- One of four landing feet on a 25 g toy quadcopter. It also closes the motor pod from below and keeps the motor in.
- Datum: motor axis, ground at z 0, x outward along the arm; mm.
- Motor: Ø6 can, tail at z 6.4, stopped at its top by the pod. Two 0.55 leads leave the tail and must reach the arm on the −x side.
- Pod: 3.9 radius; its lower edge runs in an S from z 9.6 on the −x side to z 11 on the +x side.
- Arm: 2.2 wide channel, open below, roof at z 14.2. Two ledges from x −4.85 to −5.85, tops at z 11.9, under a slot through which a pin can reach.
- A guard's base hangs at z 8.7 on the +x side, from x 4.05 outward, and comes off downward past the foot.
- Hard landings on a single foot; the motor must be replaceable.
- 800,000 a year.

A landing should go into the motor can and on to the pod, not into a hook. The foot is therefore a cap with a shoulder under the can at z 6.4, below which it narrows to a blunt cone. Three crush ribs grip the tail.

PA6, injection moulded, suits the latch. On the arm's side a duct 1.5 wide takes the two leads side by side up past the can. The duct's back wall carries on upward as the latch: 1.9 wide, 0.7 thick and about 5 long, with slits beside its root so that it bends freely. Its barb hooks 0.5 over the two ledges with 0.25 to spare in height. Bending it 0.5 strains the root by 1.5 × 0.7 × 0.5 / 5² = 2.1%. A pin down the arm's slot pushes it back.

The top edge follows the pod's S. A step of 4.1 radius round the outer half ends at z 7.2, with a flat at x 3.95 that lets the guard slide past.

CAD program (CadQuery, mm):

```python
"""Foot."""

import math
import cadquery as cq

DRAFT = 1
PLAY = 0.2  # a side, between mouldings that only locate each other
MOTOR_D, MOTOR_LENGTH, MOTOR_TOP = 6, 14, 20.4
MOTOR_BOTTOM = MOTOR_TOP - MOTOR_LENGTH
SEAT_DRAFT = 0.55
CRUSH_RIBS, CRUSH, CRUSH_RIB_R, CRUSH_RIB_LENGTH, CRUSH_RAMP = 3, 0.09, 0.5, 3.4, 0.6  # CRUSH is on the diameter
LEAD_IN = 0.3
FRAME_WALL = 0.8
ARM_Z = 11
ARM_WIDTH = 3.8
POD_R = 3.9
POD_TOP = 21.2
COLLAR_Z, WAVE_HALF = 9.6, 1.3  # the seam runs in an S from here on the inner side up to ARM_Z on the outer
CHANNEL_WIDTH = ARM_WIDTH - 2 * FRAME_WALL
LEDGE_X = 4.85
LEDGE_TOP = 11.9
LATCH_THICKNESS = 0.7
FOOT_BARB = 0.5
BARB_RAMP = 0.9
LATCH_PLAY = 0.25
FOOT_CONE = [(0.4, 0), (1.65, 1.1), (2.85, 4), (3.8, 4.8)]
BAND_R, BAND_TOP = 4.1, 7.2  # step round the outer half of the collar
DUCT_WIDTH, DUCT_R, DUCT_SLIT = 1.5, 4.1, 0.55  # duct for the motor's leads
FOOT_LATCH_WIDTH = CHANNEL_WIDTH - 0.3
BULGE_HALF = FOOT_LATCH_WIDTH / 2 + DUCT_SLIT + LATCH_THICKNESS


def lean(height, angle=DRAFT):
    return abs(height) * math.tan(math.radians(angle))


def inset(outline, by):
    """An anticlockwise outline moved inward, with mitred corners."""
    moved = []
    for before, corner, after in zip(outline[-1:] + outline[:-1], outline, outline[1:] + outline[:1]):
        a, b = [(cq.Vector(q) - cq.Vector(p)).normalized() for p, q in ((before, corner), (corner, after))]
        scale = by / (1 + a.dot(b))
        moved.append((corner[0] - scale * (a.y + b.y), corner[1] + scale * (a.x + b.x)))
    return moved


def drafted(outline, z0, z1, angle=DRAFT):
    """The outline at z0, drawn out to z1 and narrowing by the draft angle."""
    wires = [
        cq.Wire.makePolygon([cq.Vector(x, y, z) for x, y in points], close=True)
        for z, points in ((z0, outline), (z1, inset(outline, lean(z1 - z0, angle))))
    ]
    return cq.Workplane(obj=cq.Solid.makeLoft(wires, True))


def turned(profile):
    """A solid of revolution about z from (radius, z) corners."""
    return cq.Workplane("XZ").polyline(profile).close().revolve(360, (0, 0, 0), (0, 1, 0))


def slab(profile, width):
    """A plate about the xz plane from (x, z) corners."""
    return cq.Workplane("XZ").polyline(profile).close().extrude(width / 2, both=True)


def wave(up):
    """All that lies above or below the S-shaped seam between a pod and its foot."""
    reach, far = POD_R + 2, POD_TOP + 1 if up else -1
    return (
        cq.Workplane("XZ")
        .spline([(-WAVE_HALF, COLLAR_Z), (WAVE_HALF, ARM_Z)], tangents=[(1, 0), (1, 0)])
        .lineTo(reach, ARM_Z)
        .lineTo(reach, far)
        .lineTo(-reach, far)
        .lineTo(-reach, COLLAR_Z)
        .close()
        .extrude(reach, both=True)
    )


def crush_ribs(z):
    """Ribs round a motor's seat from that level up, with a ramp at each end and none on the leads' side."""
    r, top = CRUSH_RIB_R, z + CRUSH_RIB_LENGTH
    rib = turned([(0, z), (r / 2, z), (r, z + CRUSH_RAMP), (r, top - CRUSH_RAMP), (r / 2, top), (0, top)]).val()
    return (
        cq.Workplane("XY")
        .polarArray((MOTOR_D - CRUSH) / 2 + r, 0, 360, CRUSH_RIBS)
        .eachpoint(lambda loc: rib.moved(loc))
    )


def foot_core():
    """The motor's seat in a foot, the room for its leads below, their duct up the inner side, and the pocket in which the latch stands."""
    seat = MOTOR_D / 2 + 0.05
    duct = drafted(
        [(-DUCT_R, -DUCT_WIDTH / 2), (0, -DUCT_WIDTH / 2), (0, DUCT_WIDTH / 2), (-DUCT_R, DUCT_WIDTH / 2)], ARM_Z, 4
    ).intersect(slab([(0, 4.3), (0, ARM_Z), (-DUCT_R - 1, ARM_Z), (-DUCT_R - 1, 6.3), (-2.4, 4.3)], 4))
    pocket = cq.Workplane("XY", origin=(-DUCT_R - LATCH_THICKNESS, 0, BAND_TOP)).box(
        DUCT_SLIT + LATCH_THICKNESS,
        FOOT_LATCH_WIDTH + 2 * DUCT_SLIT,
        ARM_Z - BAND_TOP,
        centered=(False, True, False),
    )
    return (
        turned([
            (0, 1), (0.9, 1.4), (2.1, 4.2), (2.55, 4.9), (2.6, MOTOR_BOTTOM), (seat, MOTOR_BOTTOM),
            (seat + lean(ARM_Z - 2 * LEAD_IN - MOTOR_BOTTOM), ARM_Z - 2 * LEAD_IN), (seat + LEAD_IN, ARM_Z), (0, ARM_Z),
        ])
        .cut(crush_ribs(MOTOR_BOTTOM - CRUSH_RAMP))
        .union(duct)
        .union(pocket)
    )


def make_foot():
    """A cap on the motor's tail, which passes a landing through the can to the pod's lip. The back of its duct rises as a latch
    into the arm and hooks over two ledges, so that the motor is trapped. The latch is 5 long and bends 0.5."""
    back = DUCT_R + LATCH_THICKNESS
    plan = [
        (-back, -FOOT_LATCH_WIDTH / 2), (0.5 - back, -BULGE_HALF), (0, -BULGE_HALF),
        (0, BULGE_HALF), (0.5 - back, BULGE_HALF), (-back, FOOT_LATCH_WIDTH / 2),
    ]
    (cone_r, cone_z), slope = FOOT_CONE[2], 0.6
    tip, catch = LEDGE_X + FOOT_BARB, LEDGE_TOP + LATCH_PLAY
    bulge = (
        drafted(plan, BAND_TOP, 3)
        .union(drafted(plan, BAND_TOP, COLLAR_Z - PLAY, SEAT_DRAFT))
        .intersect(turned([
            (0, cone_z - 0.4), (cone_r - 0.4, cone_z - 0.4), (cone_r + 2.6, cone_z - 0.4 + 3 * slope),
            (cone_r + 2.6, ARM_Z), (0, ARM_Z),
        ]))
    )
    band = turned(
        [(0, cone_z), (cone_r, cone_z), (BAND_R - 0.05, cone_z + 1), (BAND_R, BAND_TOP), (0, BAND_TOP)]
    ).intersect(cq.Workplane("XY").box(POD_R + 0.05, 2 * BAND_R + 1, BAND_TOP, centered=(False, True, False)))
    latch = slab([
        (-DUCT_R, BAND_TOP), (-DUCT_R, catch + BARB_RAMP - 0.2), (-DUCT_R - 0.2, catch + BARB_RAMP),
        (0.1 - back, catch + BARB_RAMP), (-tip, catch + 0.15), (-tip, catch), (-back, catch), (-back, BAND_TOP),
    ], FOOT_LATCH_WIDTH)
    return (
        turned([
            (0, 0), *FOOT_CONE, (POD_R, BAND_TOP),
            (POD_R - lean(ARM_Z - BAND_TOP, SEAT_DRAFT), ARM_Z), (0, ARM_Z),
        ])
        .cut(wave(up=True))
        .union(band)
        .union(bulge)
        .cut(foot_core())
        .union(latch)
    )


result = make_foot()
```
